A tow tractor's steering handle stands on a column folded from 4 mm steel: a channel 150 mm wide and 60 mm deep, open to the rear. Design the piece that closes the open side. 300 a year.

Heights are from the floor. Inside, the channel is 142 mm wide. A mounting plate covers its back up to 790 mm. A cross tube's underside is at 1,094 mm, and below it leads up to 6 mm thick must pass into the column, so leave at least 15 mm there. Plates inside the channel come within 10 mm of its rear edges. Behind those edges only 6 mm are free.

With the handle against its end stop, a rider's push twists the column by 30 N·m. The rider should not feel it give. The same rider may lean 500 N on the handle, which bends the column by 206 N·m. Indoor use.

An open channel is strong enough in bending but weak in twist. With 4 mm walls its torsion constant is about 5,600 mm⁴. Over 263 mm, 30 N·m would turn it by 30,000 × 263/(79,000 × 5,600), about 1°, and the rider would feel that at the grips. Closed to a box, the same section is some 500 times stiffer.

So the piece is a flat plate of S235 that is welded in along both sides. It is 4 mm thick like the channel, which suits the weld and stays clear of the plates inside.

It lies between the channel's sides, flush with their rear edges, so nothing stands out behind. It is 141 mm wide, 1 mm less than the channel measures inside. A folded channel can easily come out 0.5 mm narrow, and a plate of the full 142 mm would then be 0.5 mm too wide to drop in. The welds bridge the 0.5 mm that this leaves on each side. It starts at 810 mm, just above the mounting plate, and ends at 1,073 mm. That leaves 21 mm under the cross tube for the leads to pass over its top edge.

It is a plain rectangle, laser-cut, with no holes.

CAD program (FreeCAD, mm):

```python
"""Column back, drawn lying flat: y is the height from the floor, and z = 0 is the rear face."""

import FreeCAD as App
import Part
from FreeCAD import Vector

COWL_TOP = 806
COLUMN_HALF = 75
COLUMN_T = 4
BACK_GAP = 0.5  # a side, so that the plate drops into the folded channel; the welds bridge it
BOX_BOTTOM = 1075


def make_column_back():
    half_width = COLUMN_HALF - COLUMN_T - BACK_GAP
    y0 = COWL_TOP + 4
    y1 = BOX_BOTTOM - 2
    return Part.makeBox(2 * half_width, y1 - y0, COLUMN_T, Vector(-half_width, y0, 0))


result = make_column_back()
Part.show(result)
```
